Two of these carry the reader's body on its plinth, one along each side wall. Measure from the wall's inner face, halfway along it, at the plinth's top edge.

The body's floor plate lies 0.8 mm above that edge. It has M4 threads 17 mm in from the wall, at 0 and ±140 mm. It gets warm, so nylon washers, 9 mm across and 0.8 mm thick, go underneath it. The wall is 1.5 mm steel with 4.5 mm holes 11.2 mm down, at −123, 123 and 154 mm. The opposite wall has the same pattern, turned half round.

The plinth goes on later, from below, and then nobody can reach inside. It is 363 mm long inside, and foam under the floor plate comes within 29.5 mm of the wall. The reader weighs 16.4 kg, so allow 16.4 × 9.81 / 2 = 80 N a side. At 200 readers a year we need 400.

One face has to lie under the floor plate and another against the plinth's wall, which is what an angle bar offers. I saw 25 × 25 × 5 mm bar of 6063-T6 to 340 mm and drill it, so 400 a year need no tooling.

Nobody can hold a nut inside the closed plinth. The upright leg is therefore tapped M4, and its 5 mm gives 5 / 0.7 = 7 turns. The flat leg has plain 4.5 mm holes, because its screws go up into the floor plate before the plinth arrives.

Those holes lie 12 mm from the upright leg, which leaves room for a screw head and key. The 25 mm leg supports the whole washer and stays 4.5 mm short of the foam. Bending is slight: if only 30 mm of the bar took the full load, the stress would be 6 × 80 × 12 / (30 × 5²) = 7.7 MPa.

Turned half round, the same piece fits the other side.

The model, in build123d:

```python
"""Side angle."""

from build123d import *

SKIRT = 54
SIDE_SCREW_Y, SIDE_SCREW_Z = (-123, 123, 154), 42
ANGLE, ANGLE_T, ANGLE_L, ANGLE_HOLES, ANGLE_GAUGE = 25, 5, 340, (-140, 0, 140), 17
BREAK = 0.8  # nylon washers keep the warm base plate off the plinth
PLINTH_TOP = SKIRT - BREAK
HIGH = (Align.CENTER, Align.CENTER, Align.MAX)
CUT = Mode.SUBTRACT
X = Vector(1, 0, 0)


def facing(x, y, z, way, across=None):
    return Plane(origin=(x, y, z), x_dir=across, z_dir=way).location


def block(x, y, z, mode=Mode.ADD):
    with Locations((sum(x) / 2, sum(y) / 2, sum(z) / 2)):
        Box(abs(x[1] - x[0]), abs(y[1] - y[0]), abs(z[1] - z[0]), mode=mode)


def bore(d, depth):
    Cylinder(d / 2, depth, align=HIGH, mode=CUT)


def angle_bar(leg, length, d):
    with BuildPart() as angle:
        block((-leg, 0), (-length / 2, length / 2), (-ANGLE_T, 0))
        block((-ANGLE_T, 0), (-length / 2, length / 2), (-leg, 0))
        with Locations(*[(-ANGLE_GAUGE, y) for y in ANGLE_HOLES]):
            bore(d, ANGLE_T)
    return angle.part


with BuildPart() as angle:
    add(angle_bar(ANGLE, ANGLE_L, 4.5))
    with Locations(*[facing(0, y, SIDE_SCREW_Z - PLINTH_TOP, X) for y in SIDE_SCREW_Y]):
        bore(4, ANGLE_T)

result = angle.part
```
